Design the clear front of an underwater camera housing for lakes, down to 28 m (0.28 MPa). It gets knocked against stones.

Datum is the housing's front face, z into the housing. The housing is 38 mm across. Its mouth starts at 35.2 mm and narrows to 34.4 mm at z = 1.1; that bore runs to z = 3.4 and takes an O-ring 32 x 1.5. Behind it the bore is 32.3 mm. A screwed ring holds the window from in front: it has a recess 38.2 mm across and 1.8 mm deep and an opening of 33.2 mm.

The camera's lens is 14 mm wide and stands 2.6 mm out in front of the datum. A dark hood round it widens from 16 mm at z = −1.2 to 28 mm at z = 1.2. The lens has a wide angle and must look through an even wall. Nothing limits the room ahead.

We use 4,000 a year.

Clear and hard to crack means polycarbonate, and the curved shape means injection moulding.

The lens stands out of the housing, so the window bulges forward as a shallow dome. It is 2 mm thick and leaves 1.4 mm in front of the lens. Even as a flat disc 28.4 mm across it would see only about 18 MPa at 28 m; the dome sees less.

A flange 38 mm across and 1.8 mm thick rests on the housing's face. The water pushes with 0.28 x π x 17.2² = 260 N, and it pushes the window onto this face, not off it.

The seal is radial. Behind a 34.2 mm step the shank is 32 mm across, which squeezes the 1.5 mm ring to 1.2 mm, about a fifth. As the window goes in, the step pushes the ring past the lead-in. The shank is hollow, 28.4 mm inside, and passes round the lens hood.

CAD program (CadQuery, mm):

```python
"""Pod window."""

import cadquery as cq

POD_R = 19
WINDOW_GLAND, WINDOW_LEAD_IN = (34.4, 2.3), (0.4, 1.1)  # for a 32 x 1.5 O-ring: diameter and width; rise and run

r, step = WINDOW_GLAND[0] / 2 - 0.1, WINDOW_LEAD_IN[1]
window = (
    cq.Workplane("XZ")
    .moveTo(0, -6)
    .lineTo(0.5, -6)
    .threePointArc((8.4, -5), (16.3, -1.8))
    .lineTo(POD_R, -1.8)
    .lineTo(POD_R, 0)
    .lineTo(r, 0)
    .lineTo(r - 0.03, step)
    .lineTo(16.02, step)
    .lineTo(15.98, step + 3.2)
    .lineTo(15.5, step + 4)
    .lineTo(14.3, step + 4)
    .lineTo(14.2, -0.5)
    .threePointArc((7.4, -3.1), (0.5, -4))
    .lineTo(0, -4)
    .close()
    .revolve(360, (0, 0), (0, 1))
)

result = window
```
